- Needed: 150 a year, one on each stepper motor that feeds filament in a 3D printer.
- Datum: the motor's flange, with distances along its shaft.
- Shaft: 5 mm, 24 mm long, with a flat 2 mm from its axis over nearly the whole length.
- The motor's round pilot stands 2 mm high. The motor is fitted from behind with the pinion already on it, through a 24 mm opening in a plate 8 mm thick.
- Mating gear: 47 herringbone teeth, module 1.5 across the shaft, 28° pressure angle, 25° helix, profile shift -0.3, from 11.2 to 21.2 mm. Its axis is 41.55 mm away. It must turn 5 to 5.5 times slower.
- Torque up to 0.42 N m, in both directions, with frequent reversals.
- The shaft may reach 55 °C.

Nine teeth give 47 / 9 = 5.22. At a 28° pressure angle they aren't undercut, and the roots leave 2.3 mm of plastic round the bore. An addendum of 0.9 modules keeps the tips 0.5 mm wide. The teeth are 11.6 mm wide and overlap the gear by 0.8 at each end, so small errors along the shaft leave the gear's full width covered.

ABS bears 55 °C, and the tooth force of 0.42 / 0.00675 = 62 N is within its strength. I print it solid, standing on its hub, in 0.1 mm layers, because the teeth are small.

A D-shaped bore takes the torque on the flat. A set screw in the hub stops the pinion creeping along the shaft. It turns in a steel M3 nut, slid into a slot from the end, since a thread in plastic would strip. The hub is 20 mm across: an M3 x 8 screw ends flush with it, and all of it passes the 24 mm opening.

The model, in build123d:

```python
"""Pinion. z = 0 is the hub's foot, which sits 2.4 mm from the motor's flange; z points along the shaft, away from the motor."""

import math
from build123d import *

HOLE_SHRINK = 0.2  # a printed hole comes out up to so much small, and is drawn with that allowance
LEAD_IN = 0.5
M3_HOLE = 3.2 + HOLE_SHRINK
MODULE, PRESSURE_ANGLE, HELIX_ANGLE, BACKLASH = 1.5, 28, 25, 0.3
TWIST_STEP = 8  # degrees between the sections of a helical tooth
PINION_TEETH, PINION_ADDENDUM, PINION_W = 9, 0.9, 11.6
PINION_HUB_D = 20
PINION_HUB_H = 8
SET_SCREW_Z = 3.4
SET_NUT_X = 3.9
NUT = {3: (5.5, 2.4), 4: (7, 3.2)}  # ISO 4032: flats, height
NUT_PLAY = 0.2
SHAFT_D = 5
SHAFT_FLAT = 2
ON_BASE = (Align.CENTER, Align.CENTER, Align.MIN)


def polar(r, angle):
    return r * math.cos(math.radians(angle)), r * math.sin(math.radians(angle))


def hexagon(flats, rotation=0):
    with BuildSketch(mode=Mode.PRIVATE) as sketch:
        RegularPolygon(flats / 2, 6, major_radius=False, rotation=rotation)
    return sketch.sketch


def gear_outline(teeth, module, pressure_angle, shift=0, addendum=1, backlash=0):
    """Involute teeth, the first of them on +x."""
    pitch, alpha = module * teeth / 2, math.radians(pressure_angle)
    base, root, tip = pitch * math.cos(alpha), pitch + module * (shift - 1.25), pitch + module * (shift + addendum)
    thick = module * (math.pi / 2 + 2 * shift * math.tan(alpha)) - backlash / 2

    def half_angle(r):
        phi = math.acos(min(base / r, 1))
        return math.degrees(thick / 2 / pitch + math.tan(alpha) - alpha - math.tan(phi) + phi)

    start = max(base, root)
    radii = (start, (start + tip) / 2, tip)
    edges = []
    for k in range(teeth):
        mid, step = 360 * k / teeth, 360 / teeth
        rise, fall = ([Vector(polar(r, mid + side * half_angle(r))) for r in radii] for side in (-1, 1))
        feet = [Vector(polar(root, mid + a)) for a in (-half_angle(start), half_angle(start), step / 2, step - half_angle(start))]
        edges += [Edge.make_three_point_arc(*points) for points in (rise, (rise[-1], polar(tip, mid), fall[-1]), fall[::-1], feet[1:])]
        if base > root:
            edges += [Edge.make_line(feet[0], rise[0]), Edge.make_line(fall[0], feet[1])]
    return Face(Wire(edges))


def herringbone(teeth, width, hand, **form):
    """A double-helical gear from z = 0 to width; a tooth's apex lies on +x."""
    twist = math.degrees(width * math.tan(math.radians(HELIX_ANGLE)) / (MODULE * teeth))
    steps = math.ceil(twist / TWIST_STEP)
    outline = gear_outline(teeth, MODULE, PRESSURE_ANGLE, backlash=BACKLASH, **form).outer_wire()
    return Solid.make_loft([Location((0, 0, width / 2 * (1 + k / steps)), -hand * twist * abs(k) / steps) * outline for k in range(-steps, steps + 1)], ruled=True)


flats, thick = NUT[3][0] + NUT_PLAY, NUT[3][1] + NUT_PLAY
with BuildPart() as pinion:
    Cylinder(PINION_HUB_D / 2, PINION_HUB_H, align=ON_BASE)
    chamfer(pinion.edges().filter_by(GeomType.CIRCLE), 0.4)
    add(Pos(0, 0, PINION_HUB_H) * herringbone(PINION_TEETH, PINION_W, -1, addendum=PINION_ADDENDUM))
    # D bore for the motor's 5 mm shaft
    with BuildSketch():
        Circle(SHAFT_D / 2 + 0.1)
        with Locations((SHAFT_FLAT + 0.1, 0)):
            Rectangle(SHAFT_D, SHAFT_D, align=(Align.MIN, Align.CENTER), mode=Mode.SUBTRACT)
    extrude(amount=PINION_HUB_H + PINION_W, mode=Mode.SUBTRACT)
    Cone(SHAFT_D / 2 + LEAD_IN, SHAFT_FLAT, SHAFT_D / 2 + LEAD_IN - SHAFT_FLAT, align=ON_BASE, mode=Mode.SUBTRACT)
    # set screw and the slot for its nut
    with Locations(Plane.YZ * Location((0, SET_SCREW_Z))):
        Cylinder(M3_HOLE / 2, PINION_HUB_D, align=ON_BASE, mode=Mode.SUBTRACT)
    with BuildSketch(Plane.YZ.offset(SET_NUT_X - NUT_PLAY)):
        with Locations((0, SET_SCREW_Z)):
            add(hexagon(flats, 30))
            Rectangle(flats, SET_SCREW_Z, align=(Align.CENTER, Align.MAX))
    extrude(amount=thick, mode=Mode.SUBTRACT)

result = pinion.part
```
